This housing encloses the mains and 24 V units of a laboratory machine, 2.3 kg in all: supply 218 x 105 x 63 mm, drive 120 x 80 x 35, fuses 60 x 90 x 35, relay 45 x 100 x 100 and an 80 mm fan. It stands on the cabinet floor in an end frame, between posts 663 mm apart and under a rail 438 mm up, its outer face 5 mm inside the frame's. From the front post and the floor, the C14 inlet (28 x 60 mm body, M3 screws 40 mm apart) is centred 279 mm back and 120 mm up; plugging in pushes with 50 N. The floor has M5 threads 65 and 595 mm back, 80 mm inward of the outer face. Eleven cables leave upward through M16 glands, which also clamp a separate 1.5 mm drip roof onto the box. A separate lid closes the inner side; IEC 61010-1 applies. 150 a year.

Mains parts need an earthed enclosure that contains a fault, so I fold an open box from 2 mm steel, laser-cut and powder coated, with masked holes for two earth studs. One sheet gives the back and four walls. Walls that end 5 mm short of each corner, as the bends do, would leave it open by 4 mm over the full depth, so sparks or molten drops from a fault could get out. Clear of the bends, each wall therefore runs 3 mm further at both ends, until its inner edge meets its neighbour's. The four seams are welded shut ahead of coating, and so is the 3 mm hole left between the bends at each rear corner. The welds are ground flush, since the floor, drip roof and lid lie against them.

It is 643 mm wide, 10 mm clear of each post, and 383 mm high, which leaves 55 mm under the rail for the drip roof, glands and cables. The relay sets the depth: 130 mm leaves 28 mm in front of it for its leads.

All units screw to the back through 4.5 mm holes, and the inlet sits in the same face. The fan blows through slots 5 mm high, too narrow for a finger. Lid and inlet screws get clinch nuts, since 2 mm of sheet holds too little thread.

Two M5 screws hold the box down. A 50 N push at 120 mm tips it about its inner edge, 50 mm from the screws: 50 x 120 / 50 / 2 = 60 N each.

CAD program (build123d, mm):

```python
"""Mains box, drawn about the machine's origin: its outer face is at x = -930 with x running inward,
the front post's rear face at y = -305 with y running back, and the cabinet floor at z = 117."""

from build123d import *

SKIN = 2
THIN = 1.5
CABINET_BOTTOM = 30
SILL_HIGH = 80
FRAME_BOTTOM = CABINET_BOTTOM + SKIN
FLOOR_THICK = 5
SILL_TOP = FRAME_BOTTOM + SILL_HIGH
FLOOR = SILL_TOP + FLOOR_THICK
MAINS_X, MAINS_DEEP, MAINS_Y, MAINS_TOP = -930, 130, (-295, 348), 500
INLET = (-26, 237)
FAN = (285, 380)
SUPPLY, DRIVE, FUSES, RELAY, LID_X = (-165, 410), (90, 420), (70, 220), (160, 220), MAINS_X + MAINS_DEEP + 2 * SKIN
X, Y, Z = Vector(1, 0, 0), Vector(0, 1, 0), Vector(0, 0, 1)
HERE, SIDES = [Location()], (-1, 1)

class Screws:
    """A screw's code and the places where it goes."""
    def __init__(self, code, places):
        self.code, self.places = code, places

CLEARANCE = {2: 2.4, 2.5: 2.9, 3: 3.4, 4: 4.5, 5: 5.5, 6: 6.6, 8: 9}
CLINCH = {3: (4.2, 6.3, 1.5), 4: (5.4, 7.9, 2)}  # a clinch nut's shank, body and height


def facing(way, points):
    """Places at the points, with z along the way."""
    return [Plane(p, z_dir=way).location for p in points]


GLANDS = [Pos(MAINS_X + 70, y, MAINS_TOP + THIN) for y in range(-120, 281, 40)]  # one for each cable
EARTH_STUDS = [*facing(X, [(MAINS_X, y, 200) for y in (-120, -160)]), *facing(-X, [(LID_X, -120, 300)])]  # the inlet's own, the bonding leads', the lid's
MAINS_SCREWS = Screws("ISO7380 M5x8", facing(Z, [(-850, y, FLOOR + SKIN) for y in (-240, 290)]))
LID_SCREWS = Screws("ISO7380 M4x8", [p for s, y in zip(SIDES, MAINS_Y) for p in facing(Y * s, [(MAINS_X + MAINS_DEEP - 10, y + s * SKIN, z) for z in (170, 450)])])
UNIT_HOLES = {SUPPLY: (75, 30), DRIVE: (45, 25), FUSES: (20, 35), RELAY: (14, 35), FAN: (35.75, 35.75)}
UNIT_SCREWS = Screws("ISO7380 M4x6", facing(-X, [(MAINS_X, y + s * a, z + t * b) for (y, z), (a, b) in UNIT_HOLES.items() for s in SIDES for t in SIDES]))
INLET_SCREWS = Screws("ISO7380 M3x8", facing(-X, [(MAINS_X - 3, INLET[0] + s * 20, INLET[1]) for s in SIDES]))
CUT, HANGING, STANDING = Mode.SUBTRACT, (Align.CENTER, Align.CENTER, Align.MAX), (Align.CENTER, Align.CENTER, Align.MIN)


def outline(corners):
    """A face through corners (x, y) or (x, y, radius)."""
    face = Face(Wire.make_polygon([c[:2] for c in corners]))
    for x, y, radius in (c for c in corners if c[2:] and c[2]):
        face = face.fillet_2d(radius, [face.vertices().sort_by_distance((x, y, 0))[0]])
    return face


def inset(corners, by, least=0, closed=True):
    """The corners moved to the left of their run, with radii that stay concentric or keep the least size."""
    points, moved = [Vector(c[:2]) for c in corners], []
    for k, (corner, p) in enumerate(zip(corners, points)):
        runs = [(p - points[k - 1]).normalized(), (points[(k + 1) % len(points)] - p).normalized()]
        if not closed and k in (0, len(points) - 1):
            runs = [runs[k == 0]] * 2
        a, b = (Z.cross(run) for run in runs)
        q, turn = p + (a + b) * (by / (1 + a.dot(b))), 1 if runs[0].cross(runs[1]).Z > 0 else -1
        moved.append((q.X, q.Y, max(corner[2] - by * turn, least) if corner[2:] else 0))
    return moved


def prism(plane, corners, start, end, mode=Mode.ADD):
    """Sketches the outline on the plane and extrudes it from start to end along the normal."""
    with BuildSketch(plane.offset(start)) as sketch:
        add(outline(corners))
    extrude(sketch.sketch, end - start, dir=plane.z_dir, mode=mode)


def oblong(centre, wide, high, radius=0):
    return [(centre[0] + a * wide / 2, centre[1] + b * high / 2, radius) for a, b in ((-1, -1), (1, -1), (1, 1), (-1, 1))]


def rod(d, start, end, places=HERE, mode=Mode.ADD):
    with Locations(*(p * Pos(0, 0, min(start, end)) for p in places)):
        Cylinder(d / 2, abs(end - start), align=STANDING, mode=mode)


def holes(d, depth, places):
    rod(d, -depth, 0, places, CUT)


def size(screws):
    return map(float, screws.code.split(" M")[1].split("x"))


def cleared(*patterns):
    for screws in patterns:
        d, length = size(screws)
        holes(CLEARANCE[d], length, screws.places)
        if "10642" in screws.code:
            with Locations(*screws.places):
                Cone(d / 2, 1.12 * d, 0.62 * d, align=HANGING, mode=CUT)


def clinched(*patterns):
    for screws in patterns:
        d, length = size(screws)
        holes(CLINCH[d][0], length, screws.places)


def folded(plane, path, start, end, thick=SKIN):
    """Sheet whose outside follows the path, with its thickness to the left."""
    prism(plane, [*path, *reversed(inset(path, thick, closed=False))], start, end)


def pan(plane, xs, ys, flanges, thick=SKIN):
    """Sheet on the plane with flanges (at -x, +x, -y, +y; 0 for none) bent up to the radius of its thickness."""
    for along, across, ends, others, way, flip in ((xs, ys, flanges[:2], flanges[2:], plane.x_dir, -1), (ys, xs, flanges[2:], flanges[:2], plane.y_dir, 1)):
        first, last = ([(v, high), (v, 0, 2 * thick)] if high else [(v, 0)] for v, high in zip(along, ends))
        span = [flip * (v + s * (2 * thick + 1) * bool(high)) for v, s, high in zip(across, (1, -1), others)]
        if any(ends):
            folded(Plane(plane.origin, way, way.cross(plane.z_dir)), first + last[::-1], *span, thick)


with BuildPart() as box:
    pan(Plane.YZ.offset(MAINS_X), MAINS_Y, (FLOOR, MAINS_TOP), [MAINS_DEEP] * 4)
    short = 2 * SKIN + 1  # the pan's bends end this far from each corner
    for s, y in zip(SIDES, MAINS_Y):
        for t, z in zip(SIDES, (FLOOR, MAINS_TOP)):
            for wall, mode in ((0, Mode.ADD), (SKIN, CUT)):  # the walls' longer ends and the weld that shuts the corner, ground flush
                middle, wide = (short + wall) / 2, short - wall
                prism(Plane.YZ, oblong((y - s * middle, z - t * middle), wide, wide), MAINS_X + wall, MAINS_X + MAINS_DEEP, mode)
    cleared(MAINS_SCREWS, UNIT_SCREWS)
    clinched(LID_SCREWS, INLET_SCREWS)
    for opening in (oblong(INLET, 28.5, 60.5, 1), *(oblong((FAN[0], FAN[1] + 10 * k), 60 - 6 * abs(k), 5, 2) for k in range(-3, 4))):
        prism(Plane.YZ, opening, MAINS_X, MAINS_X + SKIN, CUT)
    rod(4, 0, SKIN, EARTH_STUDS[:2], CUT)
    holes(16.5, SKIN + THIN, GLANDS)

result = box.part
```
